An inductive sensor tells a printer's lift that its carriage has reached the end of travel. The carriage plate is aluminium and doesn't reach the sensor, so something on it must. The same part is used at the bottom and, upside down, at the top: 600 a year.

Measure from the first of two M4 threads in the plate, towards the sensor:
- Second thread at 15 mm.
- Plate edge at 55 mm (bottom) or 65 mm (top).
- Sensor's middle at 80 mm (bottom) or 85 mm (top) when it must have switched.
- The sensor is 12 mm in diameter, in line with the threads. Its tip stands 3.5 mm off the plate's face and its range is 4 mm on steel.
- The carriage passes at 700 mm/s without touching.

An inductive sensor reaches farthest on steel and much less far on aluminium, so the flag is DC01 although the plate isn't.

A flat strip does the job. At 2 mm thick it leaves 1.5 mm of air to the tip: well inside the 4 mm range, yet enough for the play of a moving carriage. It is 18 mm wide, 3 mm more than the sensor on each side.

Its end lies 90 mm from the first thread, past the sensor's middle at either end of travel. Both screw holes lie on the centre line, so the strip can be turned upside down and used at the top as well.

It is laser-cut, tumbled to take off the burr, and blackened. A thick coat would only eat into the air gap.

The part in build123d (millimetres):

```python
"""Home flag. It lies along y with the plate's face at z = 0; the first thread is at y = -45, and the sensor lies toward -y."""

from build123d import *

X = Vector(1, 0, 0)
Y = Vector(0, 1, 0)
Z = Vector(0, 0, 1)
CUT = Mode.SUBTRACT
CLEAR = {3: 3.4, 4: 4.5, 5: 5.5, 6: 6.6, 8: 9}  # ISO 273 medium
FLAG_W = 18
FLAG_T = 2
FLAG_Z = (-135, -36)
FLAG_SCREWS = (-60, -45)


def seat(at, way, across=None):
    """A place whose z points along way."""
    way = Vector(way)
    return Location(Plane(Vector(at), x_dir=across or (Z.cross(way) if abs(way.Z) < 0.99 else X), z_dir=way))


def rods(spots, way, d, length, mode=Mode.ADD):
    with Locations(*[seat(p, way) for p in spots]):
        Cylinder(d / 2, length, align=(Align.CENTER, Align.CENTER, Align.MIN), mode=mode)


def holes(spots, way, d, depth):
    rods(spots, way, d, depth, CUT)


def slab(place, w, h, r, thick, mode=Mode.ADD):
    """A rectangle with round corners, raised from its place."""
    with BuildSketch(Plane(place)) as outline:
        RectangleRounded(w, h, r)
    extrude(outline.sketch, thick, mode=mode)


with BuildPart() as p:
    slab(Pos(0, sum(FLAG_Z) / 2), FLAG_W, FLAG_Z[1] - FLAG_Z[0], 2, FLAG_T)
    holes([Y * z for z in FLAG_SCREWS], Z, CLEAR[4], FLAG_T)

result = p.part
```
